The turret of a robot arm turns on a fixed base, and a rubber lip seal keeps coffee and cleaning water out of the gap. The turret is cast aluminium, which the lip would wear. Design the track that the lip runs on.

Measured down from the turret's shoulder:

- Turret spigot: 130.94 mm across, 8 long.
- Lip seal, fixed in the base: for a 140 mm shaft, from 2 to 8 mm down. Its free lip measures 139.4.
- The base's bore round the track is 146 mm below the seal.
- The turret is lowered into the seal by hand, without sight of the lip.
- Speed: up to 60 rpm, both ways, up to 16 hours a day.
- 600 a year.

The lip needs a hard, smooth track that doesn't rust. Stainless 420 hardens to about 50 HRC, which softer stainless grades can't. I turn the ring from tube, harden it and plunge grind the track, because a feed mark would act as a thread and pump water past the lip in one direction.

The track is 140 mm across for the top 8 mm, which covers the whole seal. Below it the ring runs on for 7 mm and tapers to 133. That end enters the 139.4 mm lip with about 3 mm to spare all round and then spreads it gently, so the fitter can't fold it under.

The bore is 131, a 0.06 mm slip fit on the spigot for retaining compound. A press fit would distort a wall of only 4.5 mm.

CAD program (build123d, mm):

```python
"""Seal ring. z points up, and the turret's shoulder lies at z = 160."""

from build123d import *

LEAD_IN = 0.5
JT1_SEAL = (140, 152, 6)
TRACK_BORE, TRACK_LEAD = 131, (133, 7)  # the seal's hardened ring: its bore, and the diameter and length of its lead-in
NECK_Z = 160
TURRET_FLOOR = 152


def turned(profile, place=Location()):
    """A half section of (diameter, height), revolved about z."""
    section = Face(Wire.make_polygon([(d / 2, 0, z) for d, z in profile]))
    return place * Solid.revolve(section, 360, Axis.Z)


C = 2 * LEAD_IN


def track_section(stock=0.0):
    """The ring on which the JT1 seal runs, with so much stock on the diameters that are ground."""
    (small, long), d, hole = TRACK_LEAD, JT1_SEAL[0] + stock, TRACK_BORE - stock
    return [(hole, TURRET_FLOOR - long), (small + stock, TURRET_FLOOR - long), (d, TURRET_FLOOR), (d, NECK_Z), (TRACK_BORE + C, NECK_Z), (hole, NECK_Z - LEAD_IN - stock / 2)]


with BuildPart() as track:
    add(turned(track_section()))

result = track.part
```
